Four power leads leave a servo motor through its side and must reach a plug socket in a sealed box, with 25 mm of spare length each so that the socket can be soldered outside. With the middle of the box's gasket face as datum, z away from the motor, x across it and y along it, the gasket is 40 × 20 mm round a lead opening 27 × 11 mm, its long side along x; four M4 screws stand at x = ±30, y = 3 and −12, on pads at z = 2.6; and the socket has a 41.3 mm square flange, M3 screws 31.75 mm apart, a 31.8 mm barrel and solder cups 15 mm deep. The leads are 3.1 mm thick, nothing may go below z = 0, the box may be 60 mm tall, coolant sprays it, and 6,000 are made a year.

The spare lead length decides the height. The leads wind about half a turn inside before they reach the socket, so the box is 47 mm tall with a 3 mm floor. That leaves about 30 mm below the solder cups.

It is die-cast in A380, open toward the socket. Room and outside taper by 1°, so the walls go from about 3 mm at the mouth to 4.5 mm at the floor. No side cores are needed.

The body is 43.5 mm square at the foot and about 42 mm at the mouth, just enough to carry the whole socket flange. Bosses in the corners of the room take the M3 threads, 7.2 mm deep.

Two feet, 5 mm thick, reach out to the M4 screws. Their undersides lie at z = 2.6 mm and land on the pads, so the screws can't crush the gasket. The opening in the floor widens toward the socket, so the core that forms the room can form it too.

The model, in build123d:

```python
"""Terminal box."""

import math
from functools import cache
from build123d import *

INNER_DRAFT = 2
DRILL_POINT = 140
PITCH = {2.5: 0.45, 3: 0.5, 4: 0.7, 6: 1, 8: 1.25}  # ISO 261 coarse
TAP_DRILL = {2.5: 2.05, 3: 2.5, 4: 3.3, 6: 5, 8: 6.8}
CLEAR = {2.5: 2.7, 3: 3.4, 4: 4.5, 6: 6.6, 8: 9}
BOX_SEAT_X = 85.8
BOX_PAD_X = 90
BOX_GASKET_FITTED = 1.6
BOX, BOX_CORNER_R, BOX_H, BOX_DRAFT, BOX_ROOM, BOX_FLOOR, BOX_BOSS_R, BOX_WINDOW, BOX_THREAD = 43.5, 6, 47, 1, 36, 3, 3.4, (27, 11), 7.2
BOX_FOOT = (70, 25)
BOX_FOOT_T = 5
BOX_FOOT_Y = -4.5
BOX_SCREWS = (60, 15)
BOX_FOOT_AT = BOX_PAD_X - BOX_SEAT_X - BOX_GASKET_FITTED  # the feet land on their pads when the gasket is squeezed by a fifth
POWER_HOLES = 31.75


def corners_of(width, height, y=0):
    return [(i * width / 2, y + j * height / 2) for i, j in ((1, 1), (-1, 1), (-1, -1), (1, -1))]


def lean(height, draft):
    return abs(height) * math.tan(math.radians(draft))


def level(z):
    return Plane.XY.offset(z)


BOX_HOLES = corners_of(*BOX_SCREWS, BOX_FOOT_Y)


def half_section(points, corners=(), radius=1.5):
    """A section to revolve, from (r, z) points; those whose index is in corners are rounded."""
    with BuildSketch(Plane.XZ) as section:
        Polygon(*points, align=None)
        if corners:
            fillet([section.vertices().sort_by_distance((*points[k], 0))[0] for k in corners], radius)
    return section.sketch


def drill_depth(size, thread):
    return thread + 2 * PITCH[size]


@cache
def tapped_hole(size, thread):
    """A blind tapped hole with its mouth at the origin, going down."""
    core, depth = TAP_DRILL[size] / 2, drill_depth(size, thread)
    with BuildPart() as hole:
        revolve(half_section([(0, 0), (size / 2, 0), (size / 2, -thread), (core, -thread), (core, -depth), (0, -depth - lean(core, 90 - DRILL_POINT / 2))]), Axis.Z)
    return hole.part


def from_front(z, places):
    return Locations(*[(x, y, z) for x, y in places])


@cache
def terminal_box_casting():
    with BuildPart() as casting:
        with BuildSketch(level(BOX_FOOT_AT)) as body:
            RectangleRounded(BOX, BOX, BOX_CORNER_R)
        extrude(amount=BOX_H - BOX_FOOT_AT, taper=BOX_DRAFT)
        extrude(body.sketch, -BOX_FOOT_AT, taper=INNER_DRAFT)
        with BuildSketch(level(BOX_FOOT_AT)), Locations((0, BOX_FOOT_Y)):
            RectangleRounded(*BOX_FOOT, 4)
        extrude(amount=BOX_FOOT_T, taper=INNER_DRAFT)
        with BuildSketch(level(BOX_H)) as room:
            Rectangle(BOX_ROOM, BOX_ROOM)
            with Locations(*corners_of(POWER_HOLES, POWER_HOLES)):
                Circle(BOX_BOSS_R, mode=Mode.SUBTRACT)
            fillet(room.vertices(), 2)
        extrude(amount=BOX_FLOOR - BOX_H, taper=BOX_DRAFT, mode=Mode.SUBTRACT)
        with BuildSketch():
            SlotOverall(*BOX_WINDOW)
        extrude(amount=BOX_FLOOR, taper=-2 * INNER_DRAFT, mode=Mode.SUBTRACT)
    return casting.part


with BuildPart() as box:
    add(terminal_box_casting())
    with Locations(*BOX_HOLES):
        Hole(CLEAR[4] / 2)
    with from_front(BOX_H, corners_of(POWER_HOLES, POWER_HOLES)):
        add(tapped_hole(3, BOX_THREAD), mode=Mode.SUBTRACT)

result = box.part
```
